- Holds a steered, driven wheel and its gear motor under a small robot. 1,500 a year.
- Datum: steering axis at the ground; x along the wheel's axle, mm.
- Wheel: 50 across, 11 wide, centred at z 25. Its ball bearing, 20 bore and 7 wide, lies in the middle; the wheel comes on from +x. Beyond the bearing its hub is a cup, 18.75 bore, with its floor at x 11.
- Gear motor: face at x 7.5, 12 x 10 gearbox, two M1.6 threads 9 apart, tail to x −24.
- Spindle above: 17.5 head, face at z 58.5, flat 7.5 from the axis facing 330°. M2.5 threads at (3.25, 5.63) and (−3.25, −5.63); bore 8.2 for the motor's lead, whose plug is 7 x 2.8.
- End stops: lugs at x ±20 to ±22, from y 2, above z 56.5; they must be met at ±90°.
- Loads: 40 N up at the tyre, 0.5 N m at a stop.
- Below z 14 nothing but the wheel.

The wheel comes on from one side, so the fork has a single leg, on the other. A sleeve reaches from it through the wheel: its outside, 19.95 mm, carries the bearing, and its inside holds the motor. The bearing thus carries the weight, not the motor's shaft.

The leg is a channel 20 mm wide and 7 mm deep, with its centroid 11 mm from the tyre's plane. It bends under 40 x 11 = 440 N mm, about 10 MPa. Moulded PA6-GF30 is stiff and strong enough.

The crown passes 4.3 mm over the tyre. A socket 2.5 mm deep, with a flat, locates the spindle's head. A channel under it lets the motor's plug through to the bore, and its floor keeps the lead off the tyre. Two holes through the sleeve let a driver reach the spindle's screws before the motor is fitted.

A 4 mm finger, 22 mm long from the axis, meets the lugs; 0.5 N m gives 24 N there. The mould opens along the axle, so the bearing's journal has no parting line.

CAD program (CadQuery, mm):

```python
"""Fork. Crown, stop finger, and a channel-shaped leg whose sleeve holds the gear motor and carries the wheel's bearing."""

import math
import cadquery as cq

DRAFT = 1
LEAST_DRAFT = 0.6
LEAD_IN = 0.4
CLEAR_D = {1.6: 1.8, 2: 2.2, 2.5: 2.9, 3: 3.4}
DRIVE_R = 25
WHEEL_BEARING = (20, 23.8, 32, 7)  # 6804, in the drive wheel: bore, inner ring, outside, width
SPINDLE_HEAD_D = 17.5
HEAD_FLAT = 7.5
SOCKET_PLAY = 0.2
SPINDLE_SCREWS = [(0, -6.5), (0, 6.5)]
STEER_TURN = 150  # the way that the lead's channel runs out from the axis, in degrees from +x
CROWN_Z, CROWN_R, CROWN_SOCKET = 2 * DRIVE_R + 4.3, 11.2, 2.5
CABLE_SLOT, CABLE_FLOOR, CABLE_ROOM = 7.6, 1.1, 3.1  # the motor lead's small plug passes under the spindle
CROWN_SEAT = CROWN_Z + CABLE_FLOOR + CABLE_ROOM
CROWN_TOP = CROWN_SEAT + CROWN_SOCKET
FORK_BACK, FORK_LEG_X, FORK_LEG_W, FORK_WEB, FORK_FLANGE = -13.2, -6.2, 20, 2.4, 2
SLEEVE_D, SLEEVE_BORE, SHOULDER_D = WHEEL_BEARING[0] - 0.05, 16.2, 22.6
NOSE_D, POCKET_L, MOTOR_PLATE, DRIVER_HOLE = 17.9, 5.5, 1.4, 3
FINGER_W = 4
FINGER_R = 22
MOTOR_W = 12
MOTOR_H = 10
MOTOR_BOSS_D = 4
MOTOR_SCREWS = [(-4.5, 0), (4.5, 0)]
MOTOR_X = 7.5  # its face; the gearbox lies inside the wheel, so that the motor's tail swings within the tyre's circle


def run(height, angle=DRAFT):
    """How far a drafted face leans over a height."""
    return height * math.tan(math.radians(angle))


UNDER_CROWN = cq.Plane((0, 0, CROWN_Z), xDir=(1, 0, run(1, LEAST_DRAFT)), normal=(-run(1, LEAST_DRAFT), 0, 1))


def level(z):
    return cq.Workplane("XY", origin=(0, 0, z))


def turned(body, angle=STEER_TURN):
    """The body, turned about the steering axis."""
    return body.rotate((0, 0, 0), (0, 0, 1), angle)


def section(*points):
    """A half section of (radius, z) corners, revolved about z."""
    return cq.Workplane("XZ").polyline(points).close().revolve(360, (0, 0, 0), (0, 1, 0))


def drafted(x0, x1, y0, y1, z0, z1, angle=DRAFT):
    """A rectangle at z0, drawn up or down to z1; its sides lean in by angle on the way, or out if that is negative."""
    if angle < 0:
        grow = run(abs(z1 - z0), -angle)
        return drafted(x0 - grow, x1 + grow, y0 - grow, y1 + grow, z1, z0, -angle)
    return level(z0).center((x0 + x1) / 2, (y0 + y1) / 2).rect(x1 - x0, y1 - y0).extrude(z1 - z0, taper=angle)


def peg(d, z0, z1, angle=DRAFT):
    """A round boss or core, d across at its tip z1, that grows toward its root z0."""
    return section((0, z0), (d / 2 + run(abs(z1 - z0), angle), z0), (d / 2, z1), (0, z1))


def spindle_socket(depth):
    """The room for a spindle's head, down from z = 0 with its flat on +x, and its lead-in."""
    d, flat = SPINDLE_HEAD_D + SOCKET_PLAY, HEAD_FLAT + SOCKET_PLAY / 2
    chamfer_r = d / 2
    return (
        peg(d, 0, -depth, LEAST_DRAFT)
        .intersect(drafted(-d, flat, -d, d, -depth, 0, -LEAST_DRAFT))
        .union(section((0, -LEAD_IN), (chamfer_r - 0.1, -LEAD_IN), (chamfer_r + 0.3, 0), (0, 0)))
    )


def motor_room():
    """The room in the fork's sleeve, about its axis z: a round bore that ends in a pocket for an N20 gearbox."""
    x, y = (MOTOR_W + SOCKET_PLAY) / 2, (MOTOR_H + SOCKET_PLAY) / 2
    return peg(SLEEVE_BORE, FORK_BACK, MOTOR_X - POCKET_L, LEAST_DRAFT).union(
        drafted(-x, x, -y, y, MOTOR_X, MOTOR_X - POCKET_L, -LEAST_DRAFT)
    )


def driver_holes():
    """The rooms through the fork's sleeve, under the crown's two screws."""
    height = DRIVE_R + SHOULDER_D / 2
    return turned(
        level(0)
        .pushPoints(SPINDLE_SCREWS)
        .circle(DRIVER_HOLE / 2 + run(height, LEAST_DRAFT))
        .extrude(height, taper=LEAST_DRAFT)
    )


axle = cq.Location(cq.Plane((0, 0, DRIVE_R), xDir=(0, 1, 0), normal=(1, 0, 0)))
half, ring_x, leg_l = FORK_LEG_W / 2, WHEEL_BEARING[3] / 2, CROWN_Z + 1 - DRIVE_R

crown = (
    level(CROWN_Z - 0.5)
    .circle(CROWN_R)
    .extrude(CROWN_SEAT - CROWN_Z + 0.5, taper=DRAFT)
    .union(drafted(FORK_BACK - 0.5, 0, -half - 0.5, half + 0.5, CROWN_Z - 0.5, CROWN_SEAT))
    .union(drafted(-FINGER_W / 2, FINGER_W / 2, -FINGER_R, 0, CROWN_Z - 0.5, CROWN_SEAT))
    .intersect(cq.Workplane(UNDER_CROWN).rect(4 * FINGER_R, 4 * FINGER_R).extrude(20))
    .union(peg(2 * CROWN_R - 0.6, CROWN_SEAT, CROWN_TOP))
)

leg = drafted(-half, half, 0, leg_l, FORK_BACK, FORK_LEG_X).cut(
    drafted(FORK_FLANGE - half, half - FORK_FLANGE, 0, 2 * leg_l, FORK_BACK + FORK_WEB, 0, -DRAFT)
)
# The bearing's shoulder is flat below, as only the wheel may reach under z 14
shoulder = peg(SHOULDER_D, FORK_BACK, -ring_x, LEAST_DRAFT).intersect(
    drafted(-SHOULDER_D, SHOULDER_D, -half, SHOULDER_D, -ring_x, FORK_BACK, -LEAST_DRAFT)
)
sleeve = section(
    (0, -ring_x),
    (SLEEVE_D / 2, -ring_x),
    (SLEEVE_D / 2 - run(2 * ring_x, LEAST_DRAFT), ring_x - LEAD_IN),
    (SLEEVE_D / 2 - LEAD_IN, ring_x),
    (0, ring_x),
)
motor_holes = (
    level(MOTOR_X)
    .circle((MOTOR_BOSS_D + SOCKET_PLAY) / 2)
    .pushPoints(MOTOR_SCREWS)
    .circle(CLEAR_D[1.6] / 2)
    .extrude(MOTOR_PLATE)
)
leg = (
    leg.union(shoulder)
    .union(sleeve)
    .union(peg(NOSE_D, ring_x, MOTOR_X + MOTOR_PLATE, LEAST_DRAFT))
    .cut(motor_room())
    .cut(motor_holes)
)

fork = crown.union(cq.Workplane(obj=leg.val().moved(axle)))
# Socket and screw holes of the spindle; the driver reaches the screws through the empty sleeve
# The spindle's flat faces away from the lead's channel
fork = fork.cut(turned(spindle_socket(CROWN_SOCKET), STEER_TURN + 180).translate((0, 0, CROWN_TOP)))
screw_holes = (
    level(CROWN_Z - 1).pushPoints(SPINDLE_SCREWS).circle(CLEAR_D[2.5] / 2).extrude(CROWN_SEAT - CROWN_Z + 1)
)
fork = fork.cut(turned(screw_holes)).cut(driver_holes())
# Channel whose floor keeps the motor lead off the tyre
channel_h = CROWN_TOP - CROWN_Z - CABLE_FLOOR
channel_w = CABLE_SLOT + 2 * run(channel_h)
channel = (
    level(CROWN_TOP)
    .center(CROWN_R, 0)
    .slot2D(2 * CROWN_R + channel_w, channel_w)
    .extrude(-channel_h, taper=DRAFT)
)
fork = fork.cut(turned(channel))

result = fork
```
